To set the angle of a pool cleaner's carrying handle, an attendant tightens this part by hand, often with wet fingers. It runs on a fixed M6 bolt and presses on a 23 mm plastic washer, which squeezes two rubber friction washers behind it. The bolt's end stands 12.8 mm beyond that washer's face. The handle's arm rises close by, starting 14 mm above the bolt's axis, and swings round it, and the bumper's top lies 13.5 mm below that axis, so the part has to turn freely between them. It is loosened and tightened daily in season, in sun and chlorinated water, and a stripped thread would leave the handle loose. 6,000 a year will be made.

Daily use would soon wear a thread cut in plastic, so the thread is a stainless M6 coupling nut, 18 mm long, and ASA is moulded over it. The nut's 10 mm hexagon carries the torque into the plastic.

The nut starts 2.5 mm behind the pressing face. The bolt therefore engages 12.8 - 2.5 = 10.3 mm, well over one diameter, and the rest of the nut's length leaves room to tighten further. The plastic closes the outer end.

The body is 21 mm across, which leaves 3.5 mm to the arm and 3 mm to the bumper, and 24 mm long, so the fingers hold it beyond the arm's foot, from above and from the sides. Eight flutes, about 1 mm deep, give wet fingers a grip and still leave over 3 mm of plastic round the nut's corners. Body and flutes taper by about a degree, so the part draws straight off its mould, where the nut stands on a pin.

The part in build123d (millimetres):

```python
"""Knob."""

import math
from build123d import *

DRAFT = 0.6
KNOB_D, KNOB_L, KNOB_FLUTES, KNOB_FLOOR, KNOB_NUT_L, KNOB_DIMPLE = 21, 24, 8, 2.5, 18, 5


def slope(degrees):
    return math.tan(math.radians(degrees))


def peg(d, start, end, draft=DRAFT):
    """A round boss or core pin, d across at its start, that narrows toward its end."""
    way = Vector(end) - Vector(start)
    plane = Plane(start, z_dir=way)
    if not draft:
        return Solid.make_cylinder(d / 2, way.length, plane)
    return Solid.make_cone(d / 2, d / 2 - way.length * slope(draft), way.length, plane)


def upright(d, spots, z0, z1, draft=DRAFT):
    return [peg(d, (x, y, z0), (x, y, z1), draft) for x, y in spots]


def drawn(sketch, z0, z1, draft=DRAFT):
    """An outline at z0, drawn to z1 with draft."""
    face, way = sketch.face(), (0, 0, abs(z1 - z0))
    solid = Solid.extrude_taper(face, way, draft) if draft else Solid.extrude(face, way)
    return Pos(0, 0, z0) * (solid if (solid.center().Z > 0) == (z1 > z0) else solid.mirror(Plane.XY))


def hexagon(across_flats, z0, z1):
    with BuildSketch() as outline:
        RegularPolygon(across_flats / 2, 6, major_radius=False)
    return drawn(outline.sketch, z0, z1, 0)


with BuildPart() as knob:
    add(upright(KNOB_D, [(0, 0)], 0, 2, 0) + upright(KNOB_D, [(0, 0)], 2, KNOB_L, 1))
    fillet(knob.faces().sort_by(Axis.Z)[-1].edges(), 2.5)
    with PolarLocations(KNOB_D / 2 + 0.8, KNOB_FLUTES):
        add(peg(4.4, (0, 0, KNOB_L), (0, 0, 3), 1.2), mode=Mode.SUBTRACT)
    add([peg(6.6, (0, 0, 0), (0, 0, KNOB_FLOOR)), hexagon(10, KNOB_FLOOR, KNOB_FLOOR + KNOB_NUT_L)], mode=Mode.SUBTRACT)  # moulded over a DIN 6334 M6 nut
    add(upright(KNOB_DIMPLE, [(0, 0)], KNOB_L, KNOB_L - 1, 30), mode=Mode.SUBTRACT)

result = knob.part
```
